We need 2,000 pins a year for the lid hinge of a benchtop vacuum centrifuge, one at each end of the lid's hinge bar. Distances run outward from the bar's end face.

- Bar: extruded aluminium with a 14 mm round knuckle and a 6.8 mm bore. The bore may be machined to 15 mm deep.
- Bracket: a fixed 3 mm plate, from 2 to 5 mm. The pin turns and slides in its upright slot, 10.3 mm wide and 13 mm long.
- Washer: 1.5 mm thick, 10.3 mm bore, between bar and plate.
- Assembly: the pin enters from outside, through the slot, once the lid is in place. It must come out again with a common hand tool.
- Load: 780 N upward from the lid, carried by the plate, when someone pushes the open lid back.
- Surroundings: room air with some acid vapour; wiped with ethanol.

A shoulder screw does this job in one piece. The bar's 6.8 mm bore is the tapping size for M8, so it needs only a tap. The pin has 10 mm of M8 thread.

The shoulder is 10 mm in diameter, which leaves 0.3 mm of play across the slot. It seats on the bar's end face. At 18 mm long it keeps the 13 mm head well outside the plate, so tightening the screw can't clamp the hinge. Everything ahead of the head passes through the slot from outside. A slot 1.5 mm wide and 1.2 mm deep takes a screwdriver. The pin turns with the bar, and friction in the bracket's slot could work it loose, so its thread needs a low-strength thread locker, which a screwdriver can still break.

Between thread and shoulder is a relief, 6.3 mm in diameter and 2 mm long, so that the thread can run out and the shoulder seat flat. It is the weakest section. The load acts 3.5 mm outside the bar, up to 5.5 mm from the relief: 780 × 5.5 / (π × 6.3³ / 32) = 175 MPa, below the yield of about 240 MPa.

Stainless 303 resists the vapour and turns easily from bar.

CAD program (CadQuery, mm):

```python
"""Hinge pin. A shoulder screw in the end of the hinge bar."""

import cadquery as cq

PIVOT_D = 10
PIVOT_THREAD = (8, 1.25)


def turned(*profile):
    """A solid of revolution about z, through (r, z)."""
    return cq.Workplane("XZ").polyline(profile).close().revolve(360, (0, 0, 0), (0, 1, 0))


PIVOT_L = 12
RELIEF, SLOT = (3.15, 2), (1.5, 1.2)
PIVOT_TIP = [(3.2, -PIVOT_L), (PIVOT_THREAD[0] / 2, 0.8 - PIVOT_L)]
PIVOT_KNOB = [(PIVOT_D / 2, 0), (PIVOT_D / 2, 18), (6.5, 18), (6.5, 20.5), (6, 21)]

r, width = RELIEF
pin = turned((0, -PIVOT_L), *PIVOT_TIP, (PIVOT_THREAD[0] / 2, -width), (r, -width), (r, 0), *PIVOT_KNOB, (0, PIVOT_KNOB[-1][1]))
pin = pin.cut(
    cq.Workplane("XY", origin=(0, 0, PIVOT_KNOB[-1][1])).box(20, SLOT[0], 2 * SLOT[1])  # for a screwdriver
)

result = pin
```
